A robot's drive wheel has its motor inside. This part is the turning shell that joins magnets, tyre and outer bearing. Positions run along the axle from the tyre's middle, outward positive.

- Magnet ring: 105.9 outside, 22 long, from -11 to 11, bonded in.
- Bearing 12 x 28 x 8, from 9.5 to 17.5; its outer ring turns with this part.
- Fixed coils fill the ring between radii 31 and 43, and reach a position of 15. Inside that ring the stator ends at 7.
- End plate: meets this part at -18 with a 105.9 pilot, 2.5 long. Six M3 screws on a 113 circle enter by 6.
- Tyre: bonded on a 120 diameter, from -18 to 20.5. A flat cap, 90 across, is bonded to the outer end.
- Load: 330 N radial, 10 N m peak torque.
- Damp floors; 1,600 a year.

The magnets must run true round a fixed stator, so the magnet bore and the bearing seat are turned in one chucking. Aluminium 6061 keeps the wheel light, and anodising protects it from damp.

The 106 bore ends at a 2 mm shoulder, which sets the magnet ring's position. Peak torque loads the bond by only 10,000 / 53 / (π × 106 × 22) = 0.03 MPa.

The bearing seat is 27.98, a press fit, because the outer ring turns. A boss with 4 mm of wall surrounds it. Between boss and shoulder a turned recess goes to 16.5, which clears the coils by 1.5 and leaves a 4 mm web.

The rim is 7 thick, so the M3 holes on the 113 circle have 2 mm of metal on each side. They are threaded 8.5 deep for 6 mm of screw.

The part in build123d (millimetres):

```python
"""Motor drum."""

import math
from build123d import *

DRUM_D, DRUM_BORE, DRUM_Z, DRUM_WALL = 120, 106, (-18, 20.5), 4
STACK = 22
END_PCD = 113
END_SCREWS = 6
OUTER_BEARING, OUTER_Z = (12, 28, 8, 17.1), 9.5  # 6001
UP = (Align.CENTER, Align.CENTER, Align.MIN)


def rim(radius, angle, z=0):
    """The point at that radius and angle round the axle, counted from -y toward +x."""
    return (radius * math.sin(math.radians(angle)), -radius * math.cos(math.radians(angle)), z)


def turned(*points):
    """A solid of revolution about z, from (radius, z) corners."""
    with BuildPart() as part:
        with BuildSketch(Plane.XZ):
            Polygon(*points, align=None)
        revolve(axis=Axis.Z)
    return part.part


def ring(bore, outside, low, high):
    return turned((bore / 2, low), (outside / 2, low), (outside / 2, high), (bore / 2, high))


RING_PRESS, OUTER_RELIEF = 0.02, 12  # N7 seats, since the outer rings turn
DRUM_BOSS, DRUM_RECESS, OUTER_SEAT, OUTER_END = OUTER_BEARING[1] / 2 + 4, DRUM_BORE / 2 - 2, (OUTER_BEARING[1] - RING_PRESS) / 2, OUTER_Z + OUTER_BEARING[2]
DRUM_SEATS = [  # for the magnet ring and the bearing, from the mouth inward
    (DRUM_BORE / 2 + 0.5, DRUM_Z[0]), (DRUM_BORE / 2, DRUM_Z[0] + 0.5), (DRUM_BORE / 2, STACK / 2), (OUTER_SEAT + 0.5, STACK / 2), (OUTER_SEAT, STACK / 2 + 0.5),
    (OUTER_SEAT, OUTER_END), (OUTER_RELIEF, OUTER_END), (OUTER_RELIEF, OUTER_END + 0.8)]
END_HOLES = [rim(END_PCD / 2, 360 * k / END_SCREWS)[:2] for k in range(END_SCREWS)]
END_THREAD = 8.5

with BuildPart() as drum:
    add(turned(*DRUM_SEATS, (0, DRUM_SEATS[-1][1]), (0, DRUM_Z[1]), (DRUM_D / 2 - 0.5, DRUM_Z[1]), (DRUM_D / 2, DRUM_Z[1] - 0.5), (DRUM_D / 2, DRUM_Z[0])))
    add(ring(2 * DRUM_BOSS, 2 * DRUM_RECESS, 0, DRUM_Z[1] - DRUM_WALL), mode=Mode.SUBTRACT)  # room for the coils
    with Locations(*[(*p, DRUM_Z[0]) for p in END_HOLES]):
        Cylinder(1.5, END_THREAD, align=UP, mode=Mode.SUBTRACT)
        Cylinder(1.25, END_THREAD + 2, align=UP, mode=Mode.SUBTRACT)

result = drum.part
```
